A hydrogen locomotive has an opening in its top frame, over the fuel cell, 750 mm long between cross members. Two identical decks shall cover it.

Datum: the middle of one deck. Slotted rails for M8 screws run lengthwise at x = ±242.5 mm, each 45 mm wide, with the frame's outer rails directly beside them. A 140 mm gas cylinder lies above, along the centreline, with its underside 28 mm over the frame. Its strap ends share the deck's screws.

Hydrogen that leaks below must escape upward and not collect. One deck also carries an emergency stop box, with M4 screws from below at (141, 46) and (189, 94) mm; allow for a 100 N push on it. Outdoors. Two decks a year.

Gas has to get out at the highest point, so the deck is vented across its middle: fifteen slots of 70 × 6 mm, 16 mm apart, about 62 cm² in all. They lie under the cylinder, which keeps things from dropping straight in.

Each deck is 2 mm 5052, laser-cut and powder-coated, 524 × 360 mm. Two of them leave a 25 mm gap between them as a further vent. The width covers the inner rails but stops short of the outer ones. Four 9 mm holes at ±242.5 and ±120 mm take the M8 screws.

The stop box sits 55 mm from a rail's edge. A 100 N push there gives about 50 MPa in a 150 mm strip, and some 5 mm of spring. Both decks get the stop box's two 4.5 mm holes, so they are interchangeable.

The model, in FreeCAD:

```python
"""Top deck."""

import FreeCAD as App
import Part
from FreeCAD import Vector

P = 45
CLEAR = {3: 3.4, 4: 4.5, 5: 5.5, 6: 6.6, 8: 9, 10: 11, 12: 13}
BODY_X = 287.5
INNER_X = BODY_X - P
ROOF = (524, 360, 2)
ROOF_BOLTS = 120
VENT, VENT_PITCH, STATION_AT = (70, 6), 16, (165, 70)
SIDES = (-1, 1)


def slot(length, width, y, depth):
    """A slot along x with round ends, centred on x = 0."""
    r = width / 2
    x = length / 2 - r
    wire = Part.Wire([
        Part.LineSegment(Vector(-x, y - r, 0), Vector(x, y - r, 0)).toShape(),
        Part.Arc(Vector(x, y - r, 0), Vector(x + r, y, 0), Vector(x, y + r, 0)).toShape(),
        Part.LineSegment(Vector(x, y + r, 0), Vector(-x, y + r, 0)).toShape(),
        Part.Arc(Vector(-x, y + r, 0), Vector(-x - r, y, 0), Vector(-x, y - r, 0)).toShape(),
    ])
    return Part.Face(wire).extrude(Vector(0, 0, depth))


def drilled(part, points, d, z, depth):
    """The part with holes along z."""
    return part.cut([Part.makeCylinder(d / 2, depth, Vector(x, y, z)) for x, y in points])


ROOF_SPOTS = [(s * INNER_X, e * ROOF_BOLTS) for s in SIDES for e in SIDES]
STATION_SPOTS = [(STATION_AT[0] + s * 24, STATION_AT[1] + s * 24) for s in SIDES]

deck = Part.makeBox(*ROOF, Vector(-ROOF[0] / 2, -ROOF[1] / 2, 0))
deck = deck.makeFillet(5, [e for e in deck.Edges if e.BoundBox.ZLength > ROOF[2] / 2])
deck = deck.cut([slot(*VENT, i * VENT_PITCH, ROOF[2]) for i in range(-7, 8)])  # lets leaked gas rise
deck = drilled(deck, ROOF_SPOTS, CLEAR[8], 0, ROOF[2])
deck = drilled(deck, STATION_SPOTS, CLEAR[4], 0, ROOF[2])

result = deck
Part.show(result)
```
